Each lifting chain of a 2,000 kg stacker ends in an anchor that fixes it to a plate and sets its length.

- The chain's end link has two pairs of plates. Each pair is 6.6 mm thick and 18.1 mm deep, and their middles are 9.9 mm apart. An 8 mm hardened pin passes through them.
- The next link's plates come to 10 mm from the pin's centre.
- Pull: up to 12.5 kN, in line with the anchor, repeated at every lift.
- The anchor passes through a 17.5 mm hole in a plate, 15 mm thick at one end of the chain and 25 mm at the other. One design serves both.
- A fitter must take up 20 mm or let out 10 mm with spanners while the chain hangs, and the setting must not work loose.
- Needed: 800 a year.

A plain fork would load the pin in two planes and leave the link's inner plates unsupported. I make a comb with two slots of 6.8 mm, so the pin works in four planes: 12,500 / 201 = 62 MPa.

The middle tooth is only 3.1 mm thick and carries half the pull. Beside the pin hole that is 6,250 / 34.1 = 183 MPa, so the material is heat-treated 42CrMo4. The end is rounded to 9.5 mm radius, 0.5 mm clear of the next link. The slots go 11 mm below the pin, past the link's 9 mm half depth.

The shank is turned with 95 mm of M16 thread. That covers the 25 mm plate, a nut below, a thin lock nut above and the adjustment. A 3.2 mm cross hole near the end takes a split pin, so the nut cannot leave. Two flats, 28 mm apart, let a spanner hold the anchor while the nut turns.

The part in CadQuery (millimetres):

```python
"""Chain anchor. A round-ended comb: its pin works in four shear planes, as the chain's own do. It slides in a clearance hole, held by its flats,
while the nut under the plate takes up the hanging chain; the thin nut on top locks it, and a split pin keeps the nut on."""

import cadquery as cq

SIDES = (-1, 1)  # right, left
ANCHOR_THREAD = 95
ANCHOR_D = 35
ANCHOR_EYE = 127
ANCHOR_PIN = 8
ANCHOR_SLOT, ANCHOR_SLOTS, ANCHOR_THROAT = 6.8, [s * 4.95 for s in SIDES], 11  # ISO 4347 clevis for the inner link of BL634 (LH1234): two pairs of plates, 3.3 x 18.1
ANCHOR_R, ANCHOR_HALF, ANCHOR_FILLET = 9.5, 14, 7  # the next link's plates come to 10 from the pin
SPLIT_PIN_D = 3.2
SPLIT_PIN_Z = 6

ANCHOR_L, ANCHOR_FLOOR = ANCHOR_EYE + ANCHOR_R, ANCHOR_EYE - ANCHOR_THROAT
# (diameter, z) from the top down
ANCHOR_OUTSIDE = [(ANCHOR_D - 3, ANCHOR_L), (ANCHOR_D - 1, ANCHOR_L - 1), (ANCHOR_D - 1, ANCHOR_THREAD + 5), (16, ANCHOR_THREAD), (16, 1.5), (13, 0)]
ANCHOR_ROOT = ANCHOR_FLOOR - ANCHOR_FILLET

half = ANCHOR_D / 2

turned = (
    cq.Workplane("XZ")
    .polyline([(0, ANCHOR_L)] + [(d / 2, z) for d, z in ANCHOR_OUTSIDE] + [(0, 0)])
    .close()
    .revolve(360, (0, 0), (0, 1))
)

neck = (
    cq.Workplane("XZ")
    .moveTo(-half, ANCHOR_ROOT - 1)
    .lineTo(half, ANCHOR_ROOT - 1)
    .lineTo(half, ANCHOR_ROOT)
    .lineTo(ANCHOR_R + ANCHOR_FILLET, ANCHOR_ROOT)
    .tangentArcPoint((ANCHOR_R, ANCHOR_FLOOR), relative=False)
    .lineTo(ANCHOR_R, ANCHOR_EYE)
    .threePointArc((0, ANCHOR_L), (-ANCHOR_R, ANCHOR_EYE))
    .lineTo(-ANCHOR_R, ANCHOR_FLOOR)
    .tangentArcPoint((-ANCHOR_R - ANCHOR_FILLET, ANCHOR_ROOT), relative=False)
    .lineTo(-half, ANCHOR_ROOT)
    .close()
    .extrude(ANCHOR_HALF, both=True)
)

slots = (
    cq.Workplane("XY", origin=(0, 0, ANCHOR_FLOOR))
    .pushPoints([(0, y) for y in ANCHOR_SLOTS])
    .rect(ANCHOR_D, ANCHOR_SLOT)
    .extrude(ANCHOR_L - ANCHOR_FLOOR)
)
pin_hole = cq.Workplane("XZ", origin=(0, 0, ANCHOR_EYE)).circle(ANCHOR_PIN / 2).extrude(half, both=True)
split_pin_hole = cq.Workplane("YZ", origin=(0, 0, SPLIT_PIN_Z)).circle(SPLIT_PIN_D / 2).extrude(half, both=True)

anchor = (
    cq.Workplane("XY")
    .box(ANCHOR_D, ANCHOR_D, ANCHOR_ROOT, centered=(True, True, False))
    .union(neck)
    .intersect(turned)
    .cut(slots)
    .cut(pin_hole)
    .cut(split_pin_hole)
)

result = anchor
```
